The belly cover of a camera drone keeps rain and grit off the wiring. It carries no flight loads. Datum: the seam with the upper shell, z 0, at the body centre; x right, y forward, in mm.

- Seam outline: a smooth curve through (0, 52), (±94, 65), (±116, 0) and (0, -136), shared with the upper shell, whose wall is 1 thick.
- The frame's lower plate has its underside at z -1.2, with 3.4 mm holes at (±94, 0) and (±42, -96). The upper shell has screw bosses above them.
- Arm blocks at 35° from the x axis: 25.2 wide, down to z -41.7, out to radius 118.
- Battery drawer: 58 wide, from the tail to y 18, sliding out rearward; it may overrun forward by 0.6.
- Height sensor: 16 across at (-55, 9), face at z -46.7, looking down.
- Camera mount: passes through a window in the upper shell's nose, 36 wide about x 0 and from the seam up to z 27. Its rubber dampers come down to z 0.5 there, so nothing may stand above the seam across the window.
- Mass matters. 50 a year.

With no load to carry, the shell is as thin as is practical: 1 mm of sintered PA12, painted. A mould for this shape, with four corner housings, isn't worth making for 50 a year.

The belly is a rounded cushion 50 mm deep, which puts the sensor's face just behind its 17 mm hole. Blisters 28 mm wide enclose the arm blocks with 0.4 mm each side. They blend into the belly and are open at radius 117, where the arms leave.

Along most of the seam a 1 mm lip rises 3 mm inside the upper shell, with 0.2 mm of play, so the halves line up and water has no straight way in there.

Each screw goes up through a well with a 2.5 mm seat, then through the plate and into the upper shell. Four screws therefore hold both shells. The drawer's slot is 58.6 mm wide and runs to y 18.6, which leaves room for its overrun.

The part in CadQuery (millimetres):

```python
"""Lower shell."""

import math
import cadquery as cq

ARM_SWEEP = 35  # from the cross axis
ARM_ANGLES = (180 - ARM_SWEEP, 180 + ARM_SWEEP, -ARM_SWEEP, ARM_SWEEP)
M3_CLEAR = 3.4
PLAN = [(0, -136), (18, -135.5), (33, -131), (50, -116), (74, -91), (94, -65), (110, -34), (116, 0),
        (113, 30), (105, 52), (94, 65), (81, 68), (66, 62), (50, 55.5), (28, 52.5), (0, 52)]
CROWN_Y, CROWN_H = 5, 50
BACK_FULLNESS, BELLY_FULLNESS = 3.3, 3  # powers of the superellipses above and below the seam
SKIN_STEPS = (0.12, 0.25, 0.38, 0.5, 0.61, 0.71, 0.8, 0.875, 0.935, 0.978, 0.997)
WALL = 1
BLISTER_FROM, BLISTER_TO, BLISTER_W, BLISTER_Z, BLISTER_R, BLISTER_BLEND = 50, 117, 28, (-43, 41.5), 4, 8
LIP_H, LIP_PLAY = 3, 0.2
SHELL_SCREWS = [(side * x, y) for x, y in ((94, 0), (42, -96)) for side in (-1, 1)]
SHELL_BOSS_D, SHELL_WELL_D, SHELL_SEAT = 8.6, 6.4, 2.5
SPINE_W = 58
SPINE_END = 18
SEAM_GAP = 0.3
NOSE_WINDOW_W = 36
SONAR_AT, SONAR_D = (-55, 9), 16
PLATE_T, DECK_GAP = 1.2, 28
DECK_Z = DECK_GAP + PLATE_T
PLATE_NOSE = 45
OVERTRAVEL = 0.6
YOKE_BACK = 57


def polar(radius, angle, z=0):
    return cq.Vector(radius * math.cos(math.radians(angle)), radius * math.sin(math.radians(angle)), z)


def both(half):
    return (-half, half)


def slab(x, y, z):
    """A box between three pairs of limits."""
    return cq.Workplane("XY").box(*(b - a for a, b in (x, y, z))).translate((sum(x) / 2, sum(y) / 2, sum(z) / 2))


def upright(d, places, z):
    """Upright bosses or holes between two heights."""
    return cq.Workplane("XY", origin=(0, 0, z[0])).pushPoints(places).circle(d / 2).extrude(z[1] - z[0])


def mirrored(half):
    """A closed outline from its half at +x."""
    return half + [(-x, y) for x, y in reversed(half) if x]


def plan_points(grow):
    points = [cq.Vector(x, y, 0) for x, y in mirrored(PLAN)]
    ways = [((p - a).normalized() + (b - p).normalized()).normalized()
            for a, p, b in zip(points[-1:] + points, points, points[1:] + points[:1])]
    return [p + cq.Vector(way.y, -way.x, 0) * grow for p, way in zip(points, ways)]


def plan(grow):
    return cq.Workplane("XY").spline(plan_points(grow), periodic=True, makeWire=True)


def skin(grow=0.0):
    """The body's cushion shape, grown or shrunk all round."""
    belly = [(s, -(1 - s ** BELLY_FULLNESS) ** (1 / BELLY_FULLNESS)) for s in SKIN_STEPS]
    back = [(s, (1 - s ** BACK_FULLNESS) ** (1 / BACK_FULLNESS)) for s in reversed(SKIN_STEPS)]
    crown, points = cq.Vector(0, CROWN_Y, 0), plan_points(grow)
    sections = [[crown + (p - crown) * s + cq.Vector(0, 0, h * (CROWN_H + grow)) for p in points]
                for s, h in belly + [(1, 0)] + back]
    wires = [cq.Wire.assembleEdges([cq.Edge.makeSpline(section, periodic=True)]) for section in sections]
    return cq.Workplane(obj=cq.Solid.makeLoft(wires))


def blisters(wall=0.0):
    """The four corner blisters, overlong; with a wall, the rooms inside them."""
    profile = (
        cq.Sketch()
        .rect(BLISTER_W - 2 * wall, BLISTER_Z[1] - BLISTER_Z[0] - 2 * wall)
        .vertices()
        .fillet(BLISTER_R - wall)
    )
    part = cq.Workplane("XY")
    for angle in ARM_ANGLES:
        plane = cq.Plane(
            origin=polar(BLISTER_FROM, angle, sum(BLISTER_Z) / 2),
            xDir=polar(1, angle + 90),
            normal=polar(1, angle),
        )
        part = part.add(
            cq.Workplane(plane).placeSketch(profile).extrude(BLISTER_TO - BLISTER_FROM + 3 * BLISTER_BLEND)
        )
    return part.combine()


def hollow_shell():
    """The cushion with its blisters blended in; they are cut square, and open, at their outer ends."""
    part = skin().union(blisters())
    # the curved seams around the blisters, not the cushion's own edges on the centre line
    part = (
        part.edges()
        .filter(lambda e: e.geomType() not in ("LINE", "CIRCLE") and abs(e.Center().x) > 1)
        .fillet(BLISTER_BLEND)
    )
    for angle in ARM_ANGLES:
        beyond = slab((BLISTER_TO, 2 * BLISTER_TO), both(BLISTER_TO), both(BLISTER_TO))
        part = part.cut(beyond.rotate((0, 0, 0), (0, 0, 1), angle))
    return part.cut(skin(-WALL)).cut(blisters(WALL))


lip = (
    plan(-WALL / 2).extrude(-LIP_H)
    .union(plan(-WALL - LIP_PLAY).extrude(LIP_H))
    .cut(plan(-2 * WALL - LIP_PLAY).extrude(2 * LIP_H, both=True))
    .cut(blisters(WALL / 2))
    .cut(slab(both(NOSE_WINDOW_W / 2), (PLATE_NOSE, YOKE_BACK), (0, 2 * LIP_H)))
)
wells = upright(SHELL_BOSS_D, SHELL_SCREWS, (-CROWN_H, -PLATE_T)).intersect(skin(-WALL / 2))
part = (
    hollow_shell()
    .cut(slab(both(2 * BLISTER_TO), both(2 * BLISTER_TO), (0, 2 * CROWN_H)))
    .union(lip)
    .union(wells)
    .cut(upright(SHELL_WELL_D, SHELL_SCREWS, (-CROWN_H, -PLATE_T - SHELL_SEAT)))
    .cut(upright(M3_CLEAR, SHELL_SCREWS, (-CROWN_H, 0)))
    .cut(slab(both(SPINE_W / 2 + SEAM_GAP), (PLAN[0][1] - 5, SPINE_END + OVERTRAVEL), (-CROWN_H - 5, 2 * LIP_H)))
    .cut(upright(SONAR_D + 1, [SONAR_AT], (-CROWN_H - 5, -DECK_Z)))
)

result = part
```
